Four motor arms, each 8 mm wide, meet at the centre of a quadcopter at 38.5° to its length axis, and this part lies flat on top of them. Above it sits an aluminium nut plate with narrow bosses of 3.5 mm radius. M3 screws pass through at (±5.6, ±7.0), (±18, ±24) and (±15.25, ±15.25) mm from the centre; the last four are headless and act as guide pins in assembly. At full thrust each arm pushes up with 75 N at its outer screw, and the first eight screws each clamp with about 1,170 N. Posts of 6 mm diameter at (±12.7, −40.6) and (±6, 39.6) must stay clear, and a 20 mm strap passes over the sides. 3,000 a year are needed.

This piece spreads the nut plate's narrow bosses over the full width of the arms and ties the four roots together. The forces are mostly squeezed straight through it, so 2 mm of carbon fibre and epoxy sheet is enough. The sheet is filed as phenolic laminate and routed.

The outline is about 50 x 60 mm. It has a lobe round each outer screw and stays solid in the middle. Its ends are hollowed to 17 mm from the centre and its sides to 16 mm, which removes mass and leaves the strap its way. The thinnest wall, between a guide-pin hole and the hollow side, is still 2.7 mm.

Guide-pin holes are chamfered on both faces, so the plate drops easily over the four pins. The upper rim is broken by 0.3 mm where the strap and wires cross it.

The part in OpenSCAD (millimetres):

```openscad
// Middle plate.

$fn = 96;

MIDDLE_T = 2;
ARM_ANGLE = 38.5;  // from the length axis
BOARD_PITCH = 30.5;  // 30.5 x 30.5 flight controller pattern, M3
INNER_REACH = 9;
INNER = INNER_REACH * [sin(ARM_ANGLE), cos(ARM_ANGLE)];
OUTER = [18, 24];
BOARD = [BOARD_PITCH / 2, BOARD_PITCH / 2];
CORNERS = [[1, 1], [-1, 1], [-1, -1], [1, -1]];
CLEARANCE_D = 3.2;
LEAD_IN = 0.3;  // chamfer where a screw enters
EDGE_BREAK = 0.3;

// Outline circles as [x, y, radius], a negative radius is hollow
SIDE_R = 33;
LOBE = [21, 24.2, 4.2];
SIDE_X = LOBE[0] + sqrt(pow(SIDE_R + LOBE[2], 2) - pow(LOBE[1], 2));  // touches the lobes above and below
MIDDLE_QUARTER = [[SIDE_X, 0, -SIDE_R], LOBE, [18.8, 25.8, 4], [0, 32, -15]];  // hollow side, the lobe's two corners, hollow end

ARC_STEPS = 48;
EPS = 0.01;

function holes(at) = [for (c = CORNERS) [c[0] * at[0], c[1] * at[1]]];

// The whole outline, counterclockwise from the hollow side at +x
function from_quarter(q) =
    let (half = concat(q, [for (i = [2:-1:1]) [-q[i][0], q[i][1], q[i][2]]]))
    concat(half, [for (c = half) [-c[0], -c[1], c[2]]]);

function span(a, b) = [b[0] - a[0], b[1] - a[1]];

// Direction of the line that runs from one circle to the next
function heading(a, b) =
    let (s = span(a, b), sine = (b[2] - a[2]) / norm(s))
    atan2(s[1], s[0]) - asin(max(-1, min(1, sine)));

// Circles that touch have no line between them
function touching(a, b) = abs(norm(span(a, b)) - abs(b[2] - a[2])) < 0.000001;

// Points of the outline of tangent arcs and lines, moved inwards by inset
function outline(circles, inset = 0) =
    let (n = len(circles))
    [for (k = [0:n - 1])
        let (
            before = circles[(k + n - 1) % n],
            c = circles[k],
            after = circles[(k + 1) % n],
            start = heading(before, c),
            turn = (heading(c, after) - start + 900) % 360 - 180,
            r = c[2] - inset
        )
        for (j = [(touching(before, c) ? 1 : 0):ARC_STEPS])
            let (a = start + turn * j / ARC_STEPS - 90)
            [c[0] + r * cos(a), c[1] + r * sin(a)]];

// Plate with its upper rim chamfered
module chamfered_plate(circles, thickness, edge) {
    full = outline(circles);
    top = outline(circles, edge);
    n = len(full);
    polyhedron(
        points = concat(
            [for (p = full) [p[0], p[1], 0]],
            [for (p = full) [p[0], p[1], thickness - edge]],
            [for (p = top) [p[0], p[1], thickness]]
        ),
        faces = concat(
            [[for (i = [0:n - 1]) i]],
            [for (level = [0, n], i = [0:n - 1])
                let (j = (i + 1) % n)
                [level + i, level + n + i, level + n + j, level + j]],
            [[for (i = [n - 1:-1:0]) 2 * n + i]]
        ),
        convexity = 6
    );
}

// Chamfer cutter, its mouth on z = 0 and opening downwards
module lead_in(diameter) {
    translate([0, 0, -EPS])
        cylinder(h = LEAD_IN + 2 * EPS, r1 = diameter / 2 + LEAD_IN + EPS, r2 = diameter / 2 - EPS);
}

// Through holes, chamfered on the underside and, if asked, on the top
module screw_holes(points, diameter, thickness, both = false) {
    for (p = points)
        translate([p[0], p[1], 0]) {
            translate([0, 0, -1])
                cylinder(h = thickness + 2, d = diameter);
            lead_in(diameter);
            if (both)
                translate([0, 0, thickness])
                    mirror([0, 0, 1])
                        lead_in(diameter);
        }
}

difference() {
    chamfered_plate(from_quarter(MIDDLE_QUARTER), MIDDLE_T, EDGE_BREAK);
    screw_holes(concat(holes(INNER), holes(OUTER)), CLEARANCE_D, MIDDLE_T);
    screw_holes(holes(BOARD), CLEARANCE_D, MIDDLE_T, both = true);
}
```
